In a pin cylinder, key pins ride on the key's cuts and bring the joint to the plug's surface. This one serves the shallowest cut. Distances are from the plug's axis.

- Slides in a 2.0 mm bore of the plug, which ends in a 118° drill cone.
- On the right key, the cut's floor lies 1.45 mm from the axis. The floor is 1.2 mm wide with 45° flanks.
- The plug's surface is at 4.96 mm and the housing's bore at 5.0 mm. The plug must turn with the pin inside it.
- As the key leaves, the plug's bore may be up to 0.13 mm out of line with the housing's 2.0 mm chamber, and the pin must still pass.
- Spring load under 1 N. Damp, with graphite.
- About one per lock on average over all key codes, 200,000 a year.

From the cut's floor to the plug's surface is 4.96 − 1.45 = 3.51 mm, so the pin is 3.5 mm long.

Its diameter is 1.85 mm. The 0.15 mm of play covers the 0.13 mm by which the bores can be out of line.

The key end is a 45° cone with a 0.8 mm flat. It matches the flanks of the cut, so the key lifts the pin smoothly, and it sits on the 1.2 mm floor with room to spare.

The other end is rounded 0.4 mm, and that radius is needed. With a sharp edge the corner would stand 5.04 mm from the axis and catch in the 5.0 mm bore as the plug turns. Rounded, it stays at 4.98 mm.

Free-cutting brass on an automatic lathe makes it complete in one chucking.

The model, in FreeCAD:

```python
"""Short key pin. z = 0 is its key end, 1.45 mm from the plug's axis on the right key, and +z points away from the axis."""

import FreeCAD as App
import Part
from FreeCAD import Vector

BORE_D = 10
CHAMBER_D = 2
PLUG_PLAY = 0.08
PIN_PLAY = 0.15
PLUG_D = BORE_D - PLUG_PLAY
PIN_D = CHAMBER_D - PIN_PLAY
PIN_TIP_D = 0.8
PIN_ROUND = 0.4
KEY_BACK = 4.75
SHORT, HALF_SHORT, MEDIUM, LONG, EXTRA_LONG = SIZES = range(5)  # the series of key pins, and of the cuts that suit them
CUT_TOP, CUT_STEP = 6.2, 0.5  # the blade's height under a short pin, and the step from size to size
CUT_HEIGHTS = [CUT_TOP - size * CUT_STEP for size in SIZES]
PIN_LENGTHS = [round(KEY_BACK + PLUG_D / 2 - height, 1) for height in CUT_HEIGHTS]
size = SHORT

pin = Part.makeCylinder(PIN_D / 2, PIN_LENGTHS[size])
bottom_edge = min(pin.Edges, key=lambda edge: edge.CenterOfMass.z)
pin = pin.makeChamfer((PIN_D - PIN_TIP_D) / 2, [bottom_edge])
top_edge = max(pin.Edges, key=lambda edge: edge.CenterOfMass.z)
pin = pin.makeFillet(PIN_ROUND, [top_edge])

result = pin
Part.show(result)
```
